A lawn rover's hand puts samples of up to 1 kg into a cloth bag under its belly. This part holds the bag's front open, carries its flap and keeps samples from rolling out. Two are needed a year.

Datum: underside of the plate above, on the centre line over the flap's axis; x rearward, z up, mm.
- Plate: M5 threads at x -21 and 27, y ±110.
- Bag: 1 mm cloth. Its floor inside lies at z -134 and starts at x 33; the front edge leans forward 24° from the vertical. Inside half-width: 84 at the floor, 129 at the top. The cloth is fixed to this part at floor and sides, by 3.5 x 9.5 tapping screws under 1 mm washers.
- Flap: 200 wide, axis at z -10, on two 8 mm shoulder screws from outside (shoulder 16, head 13). Shut, its front face leans 24° through x 51, z -135, and ends at z -129. It opens rearward.
- The hand needs 150 x 90.
- Dew and soil.

The shape follows a leaning bag and carries bearings, a stop and screw seats at once. For two a year that means printing in nylon powder, PA12, with no mould.

It is a U, open at the top, 18 mm deep from front to rear. The sides are 6 mm thick and follow the cloth. The sill is 14 mm high and reaches z -120, so the shut flap overlaps it by about 9 mm and a sample cannot push it outward.

At the top, two ears 62 mm long take the M5 screws. Their heads sit in recesses 12 mm below the plate. Between those screws each ear has an 8.3 mm bore for the 8 mm shoulder. The ear leaves 0.8 mm of play to the flap and as much under the screw's head, so a gritty flap still falls shut by its own weight.

Six 2.8 mm pilot holes, two in the sill and two up each side, take tapping screws through the cloth. The screws reach 7.5 mm into the nylon. From a plain 6 mm side their points would stand 1.5 mm out into the mouth, where they can cut whoever empties the bag, so each of the four in the sides has a pad on the inside, 10 mm across and 5 mm high. That makes 11 mm of nylon, and the pilot hole, 10 mm deep, stays closed. A pad 12 mm across would stand 0.1 mm out behind the U and hold the flap off the sill; these stay 0.9 mm clear of it. Between the lower two the mouth is 164 mm wide, and the hand needs 150.

The model, in CadQuery:

```python
"""Pouch mouth. A stiff hoop that holds the pouch open, with the sill that the flap shuts on and the flap's two bearings.

Drawn in the rover's frame: the brief's datum lies at x -345, y 0, z 247."""

import math
import cadquery as cq

SIDES = (-1, 1)
CLEARANCE = {2.5: 2.9, 3: 3.4, 4: 4.5, 5: 5.5, 6: 6.6}
PILOT = {2.9: 2.3, 3.5: 2.8}  # for tapping screws in nylon


def grid(xs, ys):
    return [(x, y) for x in xs for y in ys]


def both(value):
    return (-value, value)


RAIL_W = 25
RAIL_Z = 222
RAIL_TOP = RAIL_Z + RAIL_W
CLOTH_T = 1
CLOTH_R = 2
POUCH_Z, POUCH_FLOOR_X, POUCH_HALF, POUCH_TOP_HALF = 112, (-312, 80), 85, 130  # narrow enough for the drive motors to swing by
MOUTH_LEAN = 24  # from the vertical
MOUTH_DEPTH, MOUTH_WALL, SILL_H, MOUTH_SCREWS = 18, 6, 15, grid((-366, -318), both(110))
FLAP_AT = (-345, 237)
FLAP_HALF = 100
FLAP_PLAY = 0.8  # at each knuckle, and under each screw's head
SHOULDER_L = 16


def peg(d, point, along, length):
    return cq.Workplane(cq.Plane(point, normal=along)).circle(d / 2).extrude(length)


POUCH_H = RAIL_TOP - POUCH_Z
SIDE_FOLD = math.degrees(math.atan2(POUCH_H, POUCH_TOP_HALF - POUCH_HALF))
SIDE_RISE = math.sin(math.radians(SIDE_FOLD))
SIDE_RUN = math.cos(math.radians(SIDE_FOLD))
MOUTH_RUN = math.tan(math.radians(MOUTH_LEAN))


def setback(angle):
    """From where two outer faces would meet to where their fold begins."""
    return (CLOTH_R + CLOTH_T) * math.tan(math.radians(angle / 2))


POUCH_FLAT_HALF = POUCH_HALF - setback(SIDE_FOLD)
MOUTH_STUD_AT = (30, 85)  # up each side
STUD_PAD_D, STUD_PAD_H = 10, 5  # inside each side, whose wall alone is thinner than the screws reach; a wider pad would meet the flap
POUCH_FLOOR_SCREWS = grid([POUCH_FLOOR_X[0] + MOUTH_DEPTH / 2 - 2], both(45))


def on_side(up, inward=0):
    """The y and z of a point up the pouch's side, and inward from its outer face."""
    depth = inward - CLOTH_T - CLOTH_R
    return (
        POUCH_FLAT_HALF + up * SIDE_RUN - depth * SIDE_RISE,
        POUCH_Z + CLOTH_T + CLOTH_R + up * SIDE_RISE + depth * SIDE_RUN,
    )


SIDE_INSIDE = on_side(0, CLOTH_T)


def pouch_section(inset, low, radius):
    """The pouch's inside, from the mouth's front back to x 0."""

    def half(z):
        return SIDE_INSIDE[0] + (z - SIDE_INSIDE[1]) * SIDE_RUN / SIDE_RISE - inset / SIDE_RISE

    return (
        cq.Workplane("YZ", origin=(front, 0, 0))
        .polyline([(-half(low), low), (half(low), low), (half(RAIL_TOP), RAIL_TOP), (-half(RAIL_TOP), RAIL_TOP)])
        .close()
        .extrude(-front)
        .edges("|X")
        .edges("<Z")
        .fillet(radius)
    )


def mouth_x(z, behind=0):
    return POUCH_FLOOR_X[0] + behind - (z - POUCH_Z) * MOUTH_RUN


def side_studs():
    """Where each side's screws bear on the cloth, and the way that they go in."""
    studs = []
    for side in SIDES:
        for up in MOUTH_STUD_AT:
            x = POUCH_FLOOR_X[0] - up * SIDE_RISE * MOUTH_RUN + MOUTH_DEPTH / 2
            y, z = on_side(up)
            studs.append(((x, side * y, z), (0, -side * SIDE_RISE, SIDE_RUN)))
    return studs


low, (front, rear) = POUCH_Z + CLOTH_T, (MOUTH_SCREWS[0][0] - 7, MOUTH_SCREWS[-1][0] + 7)
mouth = (
    cq.Workplane("XZ")
    .polyline([
        (mouth_x(low), low),
        (mouth_x(low, MOUTH_DEPTH), low),
        (mouth_x(RAIL_TOP, MOUTH_DEPTH), RAIL_TOP),
        (mouth_x(RAIL_TOP), RAIL_TOP),
    ])
    .close()
    .extrude(POUCH_TOP_HALF, both=True)
    .cut(pouch_section(MOUTH_WALL, POUCH_Z + SILL_H, 6))
)
for side in SIDES:
    lug = (
        cq.Workplane("XZ", origin=(0, side * (FLAP_HALF + FLAP_PLAY), 0))
        .polyline([(front, RAIL_TOP), (front, RAIL_TOP - 22), (rear, RAIL_TOP - 22), (rear, RAIL_TOP)])
        .close()
        .extrude(-side * (POUCH_TOP_HALF - FLAP_HALF - FLAP_PLAY))
    )
    mouth = mouth.union(lug)
for side in SIDES:
    mouth = mouth.cut(peg(8.3, (FLAP_AT[0], side * FLAP_HALF, FLAP_AT[1]), (0, side, 0), SHOULDER_L))
    mouth = mouth.cut(peg(14, (FLAP_AT[0], side * (FLAP_HALF + SHOULDER_L - FLAP_PLAY), FLAP_AT[1]), (0, side, 0), 15))
for point, way in side_studs():  # the sill is thick enough without pads
    mouth = mouth.union(peg(STUD_PAD_D, point, way, CLOTH_T + MOUTH_WALL + STUD_PAD_H))
mouth = mouth.intersect(pouch_section(0, low, CLOTH_R + 1))

mouth = mouth.cut(
    cq.Workplane(origin=(0, 0, RAIL_TOP)).pushPoints(MOUTH_SCREWS).circle(CLEARANCE[5] / 2).extrude(-22)
)
mouth = mouth.cut(
    cq.Workplane(origin=(0, 0, RAIL_TOP - 12)).pushPoints(MOUTH_SCREWS).circle(10 / 2).extrude(-40)
)
for point, way in [((x, y, POUCH_Z), (0, 0, 1)) for x, y in POUCH_FLOOR_SCREWS] + side_studs():
    mouth = mouth.cut(peg(PILOT[3.5], point, way, CLOTH_T + 10))

result = mouth
```
